Please design the left forearm of a white, life-size mannequin. It hangs on a driven elbow, carries the hand and must be as light as it can be.

The elbow axis is the datum, z up, x forward. A metal fork, 25 mm wide and 60 mm across, comes down from the axis. Its flat underside is at z = −42, with two 3.9 mm holes 17 mm to each side of the centre. At the wrist, z = −240, the hand's 8 mm peg reaches 29 mm up into the forearm; an M3 thread crosses it 22 mm above the wrist, reached from the body side.

The upper arm above ends in two planes parallel to the axis. One passes 8.5 mm behind and above it and rises forward at 44°. The other passes 6.5 mm behind and below it and rises to the rear at 44°. The elbow bends 0 to 100° forward.

The hand may be pushed with 30 N, 300 mm from the axis. 40 a year.

A low weight far from the shoulder matters most here, so the shell is sintered PA12, 1.6 mm thick, then painted.

Its top is cut by one plane at 44°, 8.5 mm from the axis. That clears the upper arm's rear cut by 2 mm when straight, and leaves the front open for the bend. Along the cut the wall is 4 mm thick and rounded to 1.5 mm, since fingers can reach it.

A 3 mm deck at z = −42 carries the fork. Two 9 mm posts below it give the thread-forming screws their depth. A 30 N push sideways, 258 mm below the deck, pulls on one of them with about 30 × 258 / 34 = 230 N. A 12 mm hole in the deck and a notch in its front edge let powder out.

The peg sits in an 8.25 mm bore inside a 15 mm boss. The cross screw's head sits on a spot face 0.4 mm deep, so an M3 button head, 1.65 mm high, stands 1.25 mm proud of the skin. The screw's hole runs on through the boss's far wall. A raised cuff, 34 mm long, finishes the wrist.

CAD program (CadQuery, mm):

```python
"""Left forearm."""

import math
import cadquery as cq

SIDES = (-1, 1)
FOREARM = 240
ARM_WALL = 1.6
FORE_ROWS = [(-FOREARM, -20, 23, -19, 19, 2.2), (-200, -23, 26, -21, 21, 2.2), (-145, -28, 33, -27, 27, 2.1), (-80, -34, 40, -35, 35, 2.2), (-30, -37, 42, -37, 37, 2.3), (26, -38, 42, -37, 37, 2.3)]
CUFF_L = 34
CUFF_T = 1.2
MITRE = 44
MITRE_GAP = 8.5
BEAD_W, BEAD_H, BEAD_R = 4, 4, 1.5  # a rounded bead inside the cut leaves no edge that could cut a finger
M3_CLEAR = 3.4
PILOT_35 = 2.8
FORK_BASE = -42
FORK_SCREW = 17
PEG_D = 8
PEG_IN_ARM = 29
WRIST_SCREW = 22 - FOREARM
WRIST_HOLE_L = 30  # the cross screw's hole runs out through the far wall of the peg's socket


def between(rows, z):
    """The row at z, on curves that pass through the given rows and never overshoot them."""
    k = min(max(sum(r[0] <= z for r in rows) - 1, 0), len(rows) - 2)
    rate = lambda j: [(v - u) / (rows[j + 1][0] - rows[j][0]) for u, v in zip(rows[j], rows[j + 1])]
    slope = lambda j: [2 * p * q / (p + q) if p * q > 0 else 0 for p, q in zip(rate(max(j - 1, 0)), rate(min(j, len(rows) - 2)))]
    h = rows[k + 1][0] - rows[k][0]
    t = (z - rows[k][0]) / h
    return [(1 + 2 * t) * (1 - t) ** 2 * a + t * (1 - t) ** 2 * h * p + t * t * (3 - 2 * t) * b + t * t * (t - 1) * h * q for a, b, p, q in zip(rows[k], rows[k + 1], slope(k), slope(k + 1))]


def blend(rows, step):
    """Faired rows at even steps along the surface."""
    rise = (rows[-1][0] - rows[0][0]) / 600
    fine = [between(rows, rows[0][0] + rise * k) for k in range(601)]
    run = [0]
    for a, b in zip(fine, fine[1:]):
        run.append(run[-1] + math.hypot(rise, 0.7 * max(abs(v - u) for u, v in zip(a[1:5], b[1:5]))))
    count = round(run[-1] / step)
    out = [fine[0]]
    for k in range(1, count):
        s = run[-1] * k / count
        i = sum(r <= s for r in run) - 1
        out.append(between(rows, fine[i][0] + rise * (s - run[i]) / (run[i + 1] - run[i])))
    out.append(fine[-1])
    return [out[0], *([(a + 4 * b + c) / 6 for a, b, c in zip(*three)] for three in zip(out, out[1:], out[2:])), out[-1]]


def oval(count, n):
    """Points round a unit section. Fullness 2 is an ellipse."""
    for k in range(count):
        u, v = -math.cos(2 * math.pi * k / count), -math.sin(2 * math.pi * k / count)
        r = (abs(u) ** n + abs(v) ** n) ** (-1 / n)
        yield u * r, v * r


def run_out(net, low=5, high=5):
    """Further sections past the ends, which are cut off again."""
    on = lambda end, near, k: [p + cq.Vector((p.x - q.x) * s, (p.y - q.y) * s, (p.z - q.z) * k) for p, q in zip(end, near) for s in [2 * (1 - 0.6 ** k)]]
    return [*(on(net[0], net[1], k) for k in range(low, 0, -1)), *net, *(on(net[-1], net[-2], k) for k in range(1, high + 1))]


def limb_net(rows, step):
    return [[cq.Vector((back + front) / 2 + (front - back) / 2 * u, (inner + outer) / 2 + (outer - inner) / 2 * v, z) for u, v in oval(24, n)] for z, back, front, inner, outer, n in blend(rows, step)]


def inset(net, wall):
    """The same sections, one wall further in."""
    out = []
    for i, ring in enumerate(net):
        below, above = net[max(i - 1, 0)], net[min(i + 1, len(net) - 1)]
        normals = [(ring[(k + 1) % len(ring)] - ring[k - 1]).cross(above[k] - below[k]).normalized() for k in range(len(ring))]
        if i in (0, len(net) - 1):
            normals = [cq.Vector(n.x, n.y, 0) * (1 / (1 - n.z ** 2)) for n in normals]
        out.append([p - n * wall for p, n in zip(ring, normals)])
    return out


def section(ring, seam):
    ring, half = ring[seam:] + ring[:seam], len(ring) // 2
    way = lambda k: (ring[k + 1] - ring[k - 1]) * (2 / 3) - (ring[k + 2] - ring[k - 2]) * (1 / 12)
    steps = list(range(half + 1))
    return cq.Wire.assembleEdges([
        cq.Edge.makeSpline(ring[:half + 1], tangents=[way(0), way(half)], parameters=steps, scale=False),
        cq.Edge.makeSpline(ring[half:] + ring[:1], tangents=[way(half), way(0)], parameters=steps, scale=False),
    ])


def skin(net, wall=0, seam=0):
    return cq.Workplane(obj=cq.Solid.makeLoft([section(ring, seam) for ring in (inset(net, wall) if wall else net)]))


def slab(low, high):
    return cq.Workplane("XY", origin=(0, 0, low)).box(800, 800, high - low, centered=(True, True, False))


def rod(d, z0, z1, at=cq.Workplane("XY"), points=((0, 0),)):
    return at.workplane(offset=z0).pushPoints(list(points)).circle(d / 2).extrude(z1 - z0)


def fore_body(wall=0):
    net = run_out(limb_net(FORE_ROWS, 14), 3, 3)
    tube = skin(net, wall, 3).intersect(slab(-FOREARM + 2 * wall, 30 + wall))
    return tube if wall else tube.union(skin(net, -CUFF_T, 5).intersect(slab(-FOREARM, CUFF_L - FOREARM)))


def wrist_seat(body):
    """A spot face for the wrist screw, with z outward."""
    line = cq.Edge.makeLine(cq.Vector(0, 0, WRIST_SCREW), cq.Vector(0, -400, WRIST_SCREW))
    y = min(v.Y for v in line.intersect(body.val()).Vertices())
    return cq.Workplane("XZ", origin=(0, y + 0.4, WRIST_SCREW))


def mitre(angle, distance):
    """A cutting plane parallel to the elbow axis, whose normal leans back from z by angle."""
    way = cq.Vector(-math.sin(math.radians(angle)), 0, math.cos(math.radians(angle)))
    return cq.Plane(origin=way * distance, xDir=cq.Vector(0, 1, 0), normal=way)


def cut_away(cut, depth):
    return cq.Workplane(cut).workplane(offset=-100).rect(800, 800).extrude(depth + 100)


def make_left_forearm():
    body = fore_body()
    seat, socket_top, cut = wrist_seat(body), PEG_IN_ARM - FOREARM, mitre(180 - MITRE, MITRE_GAP)
    fork_screws = [(0, s * FORK_SCREW) for s in SIDES]

    arm = body.cut(fore_body(BEAD_W)).cut(cut_away(cut, 0))
    arm = arm.faces(cq.selectors.ParallelDirSelector(cut.zDir)).edges().fillet(BEAD_R)
    arm = arm.cut(fore_body(ARM_WALL).cut(cut_away(cut, BEAD_H)))

    # the fork's deck
    deck = fore_body(ARM_WALL / 2).intersect(slab(FORK_BASE - 3, FORK_BASE)).cut(cut_away(cut, BEAD_H - 0.3))
    arm = (
        arm.union(deck)
        .union(rod(9, FORK_BASE - 14, FORK_BASE - 1, points=fork_screws))
        .union(rod(PEG_D + 7, 1 - FOREARM, socket_top + 2))
        .union(rod(8, -16, -0.8, seat))
    )

    arm = arm.cut(rod(PILOT_35, FORK_BASE - 15, FORK_BASE + 1, points=fork_screws))
    for x, d in ((-19, 12), (22, 16)):
        arm = arm.cut(rod(d, FORK_BASE - 4, FORK_BASE + 1, points=[(x, 0)]))

    return (
        arm.cut(rod(PEG_D + 0.25, -FOREARM - 1, socket_top + 3))
        .cut(rod(M3_CLEAR, -WRIST_HOLE_L, 0, seat))
        .cut(rod(6.2, 0, 3, seat))
    )


result = make_left_forearm()
```
